- The standing jaw of a pneumatic clamp that grips workpieces from inside. 300 a year.
- Datum: the rear face that carries the gripping key, the jaw's centreline, and the mounting plane below.
- Key: a bar 7.9 mm high, 3 mm thick and 20.5 mm long, centred 14.5 mm up. At one end 7.5 mm of it must stand free beside the jaw; the other end may not stand out. On the centreline it has a 5.8 mm stud, 6 mm long, crossed by an upright 3 mm spring pin 5 mm from the face. Its outer face stands 0.3 mm proud.
- The workpiece rests on top, 22.5 mm up.
- Below is a 3 mm steel plate, flat from 7 mm behind the datum face. M4 screws come up at 13 and 23 mm. Dowels of 3 mm sit at 18 mm, 3.5 mm to the key's side, and at 9 mm, 3.5 mm to the other.
- Load: 300 N forward, on the middle of the key's free end.

I mill this from C45 block with a nickel finish: the keyed slot and the press-fitted pins want steel.

The jaw is 13 mm wide, as the key asks, and 45.5 mm long. An 18 mm head rises to 22.5 mm and carries the workpiece. The tail behind it is only 10.5 mm high, which leaves the key's rear face open. At the step the load gives about 24 MPa: 12 from tipping, 10 from its side offset and 2 direct. So the tail could be thinner for strength, but it has to hold M4 threads 6.3 mm deep in holes drilled 8 mm.

The slot is 8 mm high and 2.7 mm deep. The stud's hole is 6 mm, so it has room: the slot sets the key's height and depth, and the spring pin holds it sideways. The pin's hole runs right through, for a punch when the key wears. Two reamed holes underneath take the dowels. The inner face has a raised pad, 10.5 × 8 mm and 0.7 mm high.

The model, in build123d:

```python
"""Fixed jaw.

x runs rearward from the inner face, 18 mm ahead of the datum face; y = 0 is the centreline, with the key's free end toward -y;
z runs up from the cylinder's axis, 27 mm below the mounting plane. Screws and dowels are given in the clamp's own x and y,
where the jaw's origin lies at FIXED_X, FIXED_Y.
"""

import math
from build123d import *

EDGE = 0.3
DRILL_POINT = 118
DOWEL_D = 3
DOWEL_IN = 5.5
DOWEL_DRILL = 2.8
DOWEL_DRILLED = 7
DOWEL_SEAT = DOWEL_D - 0.02
TAP_DRILL = {4: 3.3, 5: 4.2, 8: 6.8}
FOOT_Z, STEP_Z, TOP_Z = 27, 37.5, 49.5  # mounting plane, step, top
KEY_H = 8
KEY_T = 3
KEY_PROUD = 0.3
KEY_SLOT = KEY_T - KEY_PROUD
KEY_Z = STEP_Z + KEY_H / 2
STUD_D = 6
STUD_ROOT = 0.5
STUD_DRILLED = 6.5
PIN_D, PIN_AT, PIN_CSK = 3, 5, 3.4  # spring pins through jaw and stud, flush with the top, this far from the keyed face
ARM_Z = 19.5
FIXED_X, FIXED_Y, FIXED_L, FIXED_HEAD, FIXED_W = 29, -23.5, 45.5, 18, 13
PAD_W, PAD_H, PAD_T, PAD_Z = 10.5, 8, 0.7, 42  # raised pad on the inner face
FIXED_SCREW_XS = (60, 70)
FIXED_THREAD = 6.3
FIXED_DRILLED = 8
FIXED_DOWELS = [(65, FIXED_Y - 3.5), (56, FIXED_Y + 3.5)]  # (x, y)


def outline(corners):
    """A sketch through corners (u, v) or (u, v, radius)."""
    with BuildSketch(mode=Mode.PRIVATE) as shape:
        with BuildLine():
            Polyline([c[:2] for c in corners], close=True)
        make_face()
        for u, v, radius in (c for c in corners if len(c) == 3):
            fillet(shape.vertices().sort_by_distance((u, v, 0))[0], radius)
    return shape.sketch


def turned(corners):
    """A body of revolution about z, through corners (r, z)."""
    with BuildPart(mode=Mode.PRIVATE) as body:
        revolve(Plane.XZ * outline(corners), Axis.Z)
    return body.part


def drilled(*steps, csk=0):
    """The room of a blind hole that goes down from z = 0: steps of (diameter, depth), the last ending in the drill's point."""
    corners, top = [(0, 0)], 0
    if csk:
        top = (csk - steps[0][0]) / 2
        corners.append((csk / 2, 0))
    for d, depth in steps:
        corners += [(d / 2, -top), (d / 2, -depth)]
        top = depth
    return turned(corners + [(0, -top - d / 2 / math.tan(math.radians(DRILL_POINT / 2)))])


def dowel_hole():
    return drilled((DOWEL_SEAT, DOWEL_IN), (DOWEL_DRILL, DOWEL_DRILLED), csk=DOWEL_D + 2 * EDGE)


def key_seat():
    """What a jaw loses for one key: the slot, the stud's hole, and the pin's, which goes right through for a punch. The origin is the middle of the slot's mouth, which faces +x."""
    with BuildPart(mode=Mode.PRIVATE) as seat:
        Box(KEY_SLOT, FIXED_W + 1, KEY_H, align=(Align.MAX, Align.CENTER, Align.CENTER))
        with Locations(Plane.YZ.offset(-KEY_SLOT)):
            add(drilled((STUD_D, STUD_DRILLED), csk=STUD_D + 2 * STUD_ROOT))
        with Locations((-PIN_AT, 0, TOP_Z - KEY_Z)):
            add(drilled((PIN_D, TOP_Z - ARM_Z + 1), csk=PIN_CSK))
    return seat.part


def fixed_corners():
    """The fixed jaw from the side: (x, z), from its inner face and the cylinder's axis."""
    return [(FIXED_HEAD, STEP_Z), (FIXED_HEAD, TOP_Z), (0, TOP_Z), (0, FOOT_Z), (FIXED_L, FOOT_Z), (FIXED_L, STEP_Z)]


with BuildPart() as jaw:
    extrude(Plane.XZ * outline(fixed_corners()), FIXED_W / 2, both=True)
    keyed = jaw.edges().filter_by(lambda e: abs(e.center().X - FIXED_HEAD) < EDGE and e.center().Z < TOP_Z - EDGE)
    chamfer(jaw.edges() - keyed, EDGE)
    with Locations((0, 0, PAD_Z)):
        Box(2 * PAD_T, PAD_W, PAD_H)
    with Locations((FIXED_HEAD, 0, KEY_Z)):
        add(key_seat(), mode=Mode.SUBTRACT)
    with Locations(*[Location((x - FIXED_X, 0, FOOT_Z), (180, 0, 0)) for x in FIXED_SCREW_XS]):
        add(drilled((4, FIXED_THREAD), (TAP_DRILL[4], FIXED_DRILLED), csk=4 + EDGE), mode=Mode.SUBTRACT)
    with Locations(*[Location((x - FIXED_X, y - FIXED_Y, FOOT_Z), (180, 0, 0)) for x, y in FIXED_DOWELS]):
        add(dowel_hole(), mode=Mode.SUBTRACT)

result = jaw.part
```
